Two hinges carry the glass door of a table lantern, and each has two of these parts on a common upright axis, one fixed to the jamb and one to the door. A 2 mm pin runs through both. The edges of jamb and door stile are upright rounds of 0.6 mm radius, centred 2.28 mm from the axis on either side. Each part is joined to one of them and must run clear of the other through 225 degrees. The door weighs 2.6 N, which rests on the lower pair, and it pulls each hinge sideways with 1.5 N. Lacquer is applied after assembly. That makes 8,000 parts a year.

From the axis to the face of either edge is 2.28 - 0.6 = 1.68 mm. A 3 mm round tube therefore leaves 0.18 mm on both sides: solder fills it on the part's own edge, and on the other it is running clearance. Since the tube is round about the axis, that clearance stays the same at every door angle.

Stock C260 brass tube with a 0.5 mm wall only needs sawing, tumbling and reaming to 2.1 mm, which gives the pin 0.05 mm all round. The square ends serve as the thrust faces, so the door's weight needs no separate washer.

I make it 25 mm long for the sake of the joint. Even a seam only 0.5 mm wide has 12 mm² at that length. In the lower hinge, weight and sideways pull combine to √(2.6² + 1.5²) = 3 N, which puts about 0.25 MPa on it. Soft solder creeps under lasting load, so I want it that low.

The model, in FreeCAD:

```python
"""Knuckle."""

import FreeCAD as App
import Part
from FreeCAD import Vector

TUBE = 3
KNUCKLE_BORE = 2.1  # reamed
KNUCKLE = 25

tube = Part.makeCylinder(TUBE / 2, KNUCKLE)
bore = Part.makeCylinder(KNUCKLE_BORE / 2, KNUCKLE)

result = tube.cut(bore)
Part.show(result)
```
